We need the part that closes the top, blank front and bottom of a 2U rack power unit. It goes on last, slid over the chassis from the front, and comes off for wiring. The unit runs on 230 V mains, so this part must be bonded to earth: a lead with an M5 ring terminal comes from the chassis, long enough to lay the cover aside.

The chassis is 437 mm long, 84.1 high and 87.0 deep from its outlet face to its front flanges, with bends of 2.7 mm outside radius. Rack brackets seat on its two end faces and must stay clear. Measured from the middle of the outlet face, it has M3 threads top and bottom at 0 and ±185 mm along, 7.5 behind the face, and at ±211 along, 49.45 behind.

Equipment sits directly above and below: the finished height may not pass 88.1 mm, and nothing may stand proud. The chassis carries about 0.07 mm of powder a side. Dry room, handling loads only, 3,000 a year.

One folded U does all three sides and leaves the front without a seam or a screw. It is 1.5 mm DC01, turret-punched, bent on a brake and powder coated. The legs are 88.9 mm and the web 87.9, so the second bend needs a gooseneck punch. Both bends have a 1.2 mm inside radius within the 2.7 mm outside one, so the steel keeps its 1.5 mm there and the flat pattern can be taken from the model; a sharp inside would thin it to 1.0 mm.

The 87.9 mm height becomes 88.04 with powder, only 0.06 under the limit, so the bends need gauging. Inside, 84.9 mm leaves 0.4 mm a side over the chassis, of which two coats take 0.14.

It is 433 mm long, 2 mm short of each end face, so its edges cannot hold a bracket off its seat.

The ten screw holes are countersunk to keep the heads flush. With a 4.1 mm hole and a 6.3 mm mouth, the 90° sink is 1.1 mm deep, just under three quarters of the sheet.

With powder on both parts the screws are no sure bond, so the earth lead has a stud of its own. Before coating, an M5 x 12 earthing stud with an 11 mm flange is welded to the inside of the blank front, 115 mm from the middle toward the cord end, +x in the model, and 28 mm above the underside, and its thread and flange are masked from the powder. The stud is bought, and the model shows the sheet without it.

The model, in FreeCAD:

```python
"""Cover. Origin at the middle of its length and depth, on the underside; the blank front is toward -y, and the middle of the outlet face is at y = 44.45, z = 43.95."""

import FreeCAD as App
import Part
from FreeCAD import Vector

LENGTH, DEPTH, HEIGHT = 437, 88.9, 87.9  # with its powder it stays under the 88.1 of EIA-310 2U
SHEET, BEND_R = 1.5, 1.2
COVER_LENGTH = 433
END, FACE, MID = LENGTH / 2, DEPTH / 2, HEIGHT / 2
SCREW_INSET, SCREW_PITCH, END_SCREW_Y = 7.5, 185, -5
CASE_SCREWS = [(i * SCREW_PITCH, FACE - SCREW_INSET) for i in (-1, 0, 1)] + [(i * (END - SCREW_INSET), END_SCREW_Y) for i in (-1, 1)]
M3_SINK = 6.3
CASE_HOLE = 4.1


def block(inset, radius):
    """A block set in from the front, top and bottom of the cover, with its two long front edges rounded."""
    front = -FACE + inset
    box = Part.makeBox(COVER_LENGTH, DEPTH, HEIGHT - 2 * inset, Vector(-COVER_LENGTH / 2, front, inset))
    edges = [e for e in box.Edges if e.BoundBox.XLength > 1 and e.BoundBox.YMax < front + 1]
    return box.makeFillet(radius, edges)


cover = block(0, BEND_R + SHEET).cut(block(SHEET, BEND_R))

# The top (side 1) or the bottom (-1) of the cover
for side in (-1, 1):
    inward = Vector(0, 0, -side)
    for x, y in CASE_SCREWS:
        point = Vector(x, y, MID + side * MID)
        hole = Part.makeCylinder(CASE_HOLE / 2, SHEET, point, inward)
        sink = Part.makeCone(M3_SINK / 2, 0, M3_SINK / 2, point, inward)
        cover = cover.cut(hole.fuse(sink))

# The bought M5 x 12 earthing stud is welded inside the blank front at x = 115, z = 28, before coating
result = cover
Part.show(result)
```
